This part holds a pump box's air units and battery. All go in from the rear, and the cover presses them home.

Datum: the face's centre; x right, y up, z forward.

- Board: rear face z = -8. Screws, 2.2 × 13 mm, at (-19, -35), (-19, 28), (31, 43), (31, -12), (19, -56.5).
- Pump, 67 g: axis x = -23, z = -33, y = -50 to 8, head 30 mm. Two 30 mm foam rings at y = -43 and -24.
- Cell, 48 g: 18.6 × 68 mm, axis x = 2.5, z = -33, from y = -49.
- Two solenoid valves, 30 × 15 × 13 mm, stacked at (-13, 44), z = -26.5 and -39.5; ports on ends and sides.
- Vent valve, 13 × 15 × 20 mm: x = 33, z = -33, y = 9 to 29.
- Pressure tube, 6 mm, at z = -26.5: from the pump at (-23, 8) up to y = 23.25, across to x = -3, and up to the front solenoid; its bends have a radius of 8.5 mm.
- Keep open: plugs at x > 16, y = -51 to -17; USB socket at (14.5, 49); 4.5 mm tube at (17, -3); case posts at (±31.5, ±54.5).

Case inside: 81 × 126 mm at the rear rim, 79.7 × 125.2 mm at z = -15. 30,000 yearly.

Everything enters from the rear, so all seats face that way on one flat deck, and a single ABS moulding does the job. The deck is 1.8 mm thick and stands 5.1 mm behind the board on five bosses. The screws pass through these, so the same five hold chassis and board.

The pump shakes. It should touch only through its foam rings, in cradles cut to 28.4 mm that squeeze the foam by 0.8 mm. A stop rib stands beyond its head. Beside the head, the cell's cradle at y = 6 ends at x = -7.3 and the tray's side walls at z = -26, which leaves 1 mm. With the cradle out to x = -8.1 and the walls up to z = -27.5, the gaps would be 0.3 and 0.5 mm, less than the foam's squeeze, and the pump could knock on them. The cradle's left tip is only 0.7 mm wide at the rim, but widens to 2 mm within 2.5 mm.

The cell lies in a closed tray, on two cradles cut 0.4 mm wider than it. Fins brace the tray's ends, which would take its 48 g in a fall. At full height, the upper end's left corner would cut 0.5 mm into the bend of the pressure tube. So the tray is cut down to z = -22 where x < -4 and y > 18, which passes 1.5 mm under the tube and leaves 1.2 mm beside its bend.

The stacked solenoids share one pocket, notched for their ports. Its walls are 2 mm thick at the deck and 1.5 mm at the rim. The cut for the post at (-31.5, 54.5) takes its corner there, so a strip of the end wall some 3 mm wide stands alone beside the notch. Separate ribs hold the vent valve.

Ribs are 1.4 to 2 mm thick with rounded roots. The deck is cut away for the plugs, the USB socket, the tube and the posts.

CAD program (FreeCAD, mm):

```python
"""Chassis. Stands on the board, and cradles pump and solenoids. The cell lies in a closed tray, whose ends are braced by fins: two run to the deck's bottom edge, and one to the solenoids' pocket."""

import math
import FreeCAD as App
import Part
from FreeCAD import Vector

DRAFT = 1
RIB_DRAFT = 0.5
PLAY = 0.2
NOTCH_D = 6.5
BOX_W = 85
BOX_D = 54
WALL = 2
PANEL_T = 1.2
GUIDE_T = 0.8
LIGHT_BOX_T = 4.4
CASE_SCREWS = [(x, y) for x in (-31.5, 31.5) for y in (-54.5, 54.5)]
POST_D = 6.5
RIB_T = 1.4
SMALL_CLEAR = 2.5
SMALL_BOSS = 5.2
BOARD_T = 1.6
BOARD_FRONT = -PANEL_T - GUIDE_T - LIGHT_BOX_T
BOARD_BACK = BOARD_FRONT - BOARD_T
BOARD_SCREWS = [(-19, -35), (-19, 28), (31, 43), (31, -12), (19, -56.5)]
MIRROR_X = 14.5
MIRROR_Y = 49.1
MIRROR_ROOM = (17, 15)
SOCKET_BAY = (16, -51.5, -16.3)  # left, bottom and top of the deck's opening for the plugs
SENSOR_HOLE = 6
DECK, DECK_T, DECK_EDGES, AXIS_Z, CRADLE_Z = -14.9, 1.8, (-38.5, 36, -62.2, 53.9), -33, -30
PUMP_X = -23
PUMP_Y = -50
MOTOR_L = 31
HEAD_L = 27
SLEEVE_D = 30
SLEEVE_SQUEEZE = 0.8
PUMP_RIBS = (-43, -24)
PUMP_STOP_Z = -22.5
CELL_X, CELL_Y, CELL_D, CELL_L, CELL_RIBS, CELL_END = 2.5, -49, 18.6, 68, (-43, 6), 1.5
TRAY_T, TRAY_SIDE, TRAY_TOP, CELL_FINS = 1.7, 10.3, -26, (-3.5, 3.5)  # the tray's top clears the pump's head by 1
TUBE_CUT = (-10, -4, -22)  # left, right and floor of the cut in the tray's corner, under the pressure tube's bend
SOLENOID_Y = 44
SOLENOID_T = 13
COIL_W = 15
COIL_L = 20
BLOCK_L = 10
SOLENOID_X = PUMP_X + COIL_L / 2
FRONT_Z, REAR_Z = AXIS_Z + SOLENOID_T / 2, AXIS_Z - SOLENOID_T / 2
POCKET_TOP = -44
RISER_X = 17
TEE_Y = -3
DUMP_X, DUMP_Y, DUMP_RIBS = 33, 29, (13, 25)


def rounded(x, y, width, depth, z, radius):
    """The outline of a rectangle about (x, y) at height z, with rounded corners."""
    a, b = width / 2 - radius, depth / 2 - radius
    arcs = [Part.makeCircle(radius, Vector(x + sx * a, y + sy * b, z), Vector(0, 0, 1), angle, angle + 90)
            for sx, sy, angle in ((1, 1, 0), (-1, 1, 90), (-1, -1, 180), (1, -1, 270))]
    edges = []
    for arc, following in zip(arcs, arcs[1:] + arcs[:1]):
        edges += [arc, Part.makeLine(arc.Vertexes[-1].Point, following.Vertexes[0].Point)]
    return Part.Wire(edges)


def drafted(x, y, width, depth, start, end, draft):
    """A block about (x, y) that is width by depth at start, and narrows toward end; it widens if the draft is negative."""
    inset = abs(end - start) * math.tan(math.radians(draft))
    (z1, a1, b1), (z2, a2, b2) = sorted([(start, width / 2, depth / 2), (end, width / 2 - inset, depth / 2 - inset)])
    block = Part.makeWedge(-a1, z1, -b1, -b2, -a2, a1, z2, b1, b2, a2)  # narrows along y
    return block.rotated(Vector(0, 0, 0), Vector(1, 0, 0), 90).translated(Vector(x, y, 0))


def pin(d, start, end):
    return Part.makeCylinder(d / 2, end - start, Vector(0, 0, start))


def cone(d, start, end, draft=DRAFT):
    """A boss or a core pin that is d across at start, and narrows toward end."""
    return Part.makeCone(d / 2, d / 2 - (end - start) * math.tan(math.radians(draft)), end - start, Vector(0, 0, start))


ALONG_Y = App.Rotation(Vector(1, 0, 0), -90)
SOLENOID_END, PUMP_TOP = (COIL_L + BLOCK_L) / 2, PUMP_Y + MOTOR_L + HEAD_L


def cradle(left, right, y, floor, top, thickness=RIB_T):
    return drafted((left + right) / 2, y, right - left, thickness, floor, top, RIB_DRAFT)


def seat(x, d, start, end):
    return pin(d, start, end).transformed(App.Placement(Vector(x, 0, AXIS_Z), ALONG_Y).toMatrix())


def deck_rib(left, right, y, top, thickness=RIB_T):
    """A rib of the chassis on its patch of the deck, rounded into it with half the deck's thickness."""
    patch = Part.makeBox(right - left + 2 * DECK_T, thickness + 2 * DECK_T, DECK_T / 2,
                         Vector(left - DECK_T, y - thickness / 2 - DECK_T, DECK))
    rib = patch.fuse(cradle(left, right, y, DECK, top, thickness))
    x = (left + right) / 2
    foot = [e for e in rib.Edges if all(
        abs(v.Z - DECK) < 1e-4
        and abs(v.X - x) < (right - left + DECK_T) / 2
        and abs(v.Y - y) < (thickness + DECK_T) / 2
        for v in e.Vertexes)]
    return rib.makeFillet(DECK_T / 2, foot)


left, right, bottom, top = DECK_EDGES
room = (2 * SOLENOID_END + 2 * PLAY, COIL_W + 2 * PLAY)

bay_h = SOCKET_BAY[2] - SOCKET_BAY[1]
openings = [
    rounded(MIRROR_X, MIRROR_Y + MIRROR_ROOM[1] / 2 - 3, *MIRROR_ROOM, DECK, 1),
    rounded(SOCKET_BAY[0] + BOX_W / 2, SOCKET_BAY[1] + bay_h / 2, BOX_W, bay_h, DECK, 2),
    Part.Wire([Part.makeCircle(SENSOR_HOLE / 2, Vector(RISER_X, TEE_Y, DECK))]),
]
deck = Part.makePlane(right - left, top - bottom, Vector(left, bottom, DECK))
deck = deck.cut([Part.Face(opening) for opening in openings]).Faces[0]
chassis = deck.extrude(Vector(0, 0, DECK_T))

chassis = chassis.fuse(deck_rib(SOLENOID_X - room[0] / 2 - WALL, SOLENOID_X + room[0] / 2 + WALL, SOLENOID_Y, POCKET_TOP, room[1] + 2 * WALL)).removeSplitter()
pocket = drafted(SOLENOID_X, SOLENOID_Y, *room, DECK, POCKET_TOP, -RIB_DRAFT)
pocket = pocket.makeFillet(DECK_T / 2, [e for e in pocket.Edges if all(abs(v.Z - DECK) < 1e-4 for v in e.Vertexes)])
chassis = chassis.cut(pocket)
ribs = [deck_rib(SOLENOID_X - SOLENOID_END - 1, SOLENOID_X + SOLENOID_END + 1, y, FRONT_Z + SOLENOID_T / 2)
        for y in (SOLENOID_Y - 4, SOLENOID_Y + 4)]
chassis = chassis.multiFuse(ribs).removeSplitter()
ends, side = SOLENOID_END + 1, COIL_W / 2 + 1
notches = []
for x, y, z in ((-ends, 0, FRONT_Z), (ends, 0, FRONT_Z), (COIL_L / 2, -side, FRONT_Z), (-COIL_L / 2, -side, REAR_Z), (0, side, FRONT_Z)):
    size = (3, NOTCH_D) if y == 0 else (NOTCH_D, 3)
    notches.append(drafted(SOLENOID_X + x, SOLENOID_Y + y, *size, z + NOTCH_D / 2, POCKET_TOP, -DRAFT))
chassis = chassis.cut(notches)

ribs = []
for y in PUMP_RIBS:
    ribs.append(deck_rib(left, CELL_X + (10.6 if y in CELL_RIBS else -9.8), y, CRADLE_Z, RIB_T + 0.3))
ribs.append(deck_rib(CELL_X - 9.8, CELL_X + 10.6, CELL_RIBS[1], CRADLE_Z, RIB_T + 0.3))  # shorter on the left, clear of the pump's head
low, high = CELL_Y - CELL_END, CELL_Y + CELL_L + CELL_END
for y in (low, high):
    ribs.append(deck_rib(CELL_X - TRAY_SIDE, CELL_X + TRAY_SIDE, y, AXIS_Z, TRAY_T + 0.3))
walls = [*[(CELL_X + side * TRAY_SIDE, low, high, TRAY_TOP) for side in (-1, 1)], *[(CELL_X + x, bottom, low, AXIS_Z + 1) for x in CELL_FINS],
         (CELL_X, high, SOLENOID_Y - room[1] / 2 - WALL / 2, AXIS_Z + 1)]
for x, start, end, height in walls:
    ribs.append(deck_rib(x - TRAY_T / 2, x + TRAY_T / 2, (start + end) / 2, height, end - start))
chassis = chassis.multiFuse(ribs).removeSplitter()
chassis = chassis.cut(cradle(*TUBE_CUT[:2], high, AXIS_Z - 1, TUBE_CUT[2], 5))

flank = DUMP_X - SOLENOID_T / 2 - PLAY
ribs = []
for y in DUMP_RIBS:
    ribs.append(deck_rib(flank - TRAY_T - 1, right, y, AXIS_Z + COIL_W / 2, TRAY_T))
    ribs.append(deck_rib(flank - TRAY_T - 1, flank, y, AXIS_Z - 3, TRAY_T))
for y in (DUMP_Y - COIL_L - 1, DUMP_Y + 1):
    ribs.append(deck_rib(flank, DUMP_X, y, CRADLE_Z + 1, TRAY_T))
chassis = chassis.multiFuse(ribs).removeSplitter()

chassis = chassis.cut([
    seat(PUMP_X, SLEEVE_D - 2 * SLEEVE_SQUEEZE, PUMP_Y, PUMP_Y + MOTOR_L),
    seat(CELL_X, CELL_D + 2 * PLAY, CELL_Y, CELL_Y + CELL_L).translated(Vector(0, 0, -PLAY)),
])
chassis = chassis.fuse(deck_rib(PUMP_X - 6, PUMP_X + 6, PUMP_TOP + CELL_END, PUMP_STOP_Z, RIB_T + 0.3)).removeSplitter()
chassis = chassis.common(deck.translated(Vector(0, 0, -BOX_D)).extrude(Vector(0, 0, 2 * BOX_D)))

chassis = chassis.multiFuse([cone(SMALL_BOSS + 0.3, DECK + DECK_T, BOARD_BACK).translated(Vector(x, y, 0)) for x, y in BOARD_SCREWS])
chassis = chassis.cut([pin(SMALL_CLEAR, DECK, BOARD_BACK).translated(Vector(x, y, 0)) for x, y in BOARD_SCREWS])
post_room = POST_D + 12
spread = (DECK + DECK_T - POCKET_TOP) * math.tan(math.radians(RIB_DRAFT))
for x, y in CASE_SCREWS:
    x, y = x + math.copysign(5, x), y + math.copysign(5, y)
    chassis = chassis.cut(Part.makeLoft([
        rounded(x, y, post_room, post_room, DECK + DECK_T, 4),
        rounded(x, y, post_room + 2 * spread, post_room + 2 * spread, POCKET_TOP, 4 + spread),
    ], True, True))

result = chassis.removeSplitter()
Part.show(result)
```
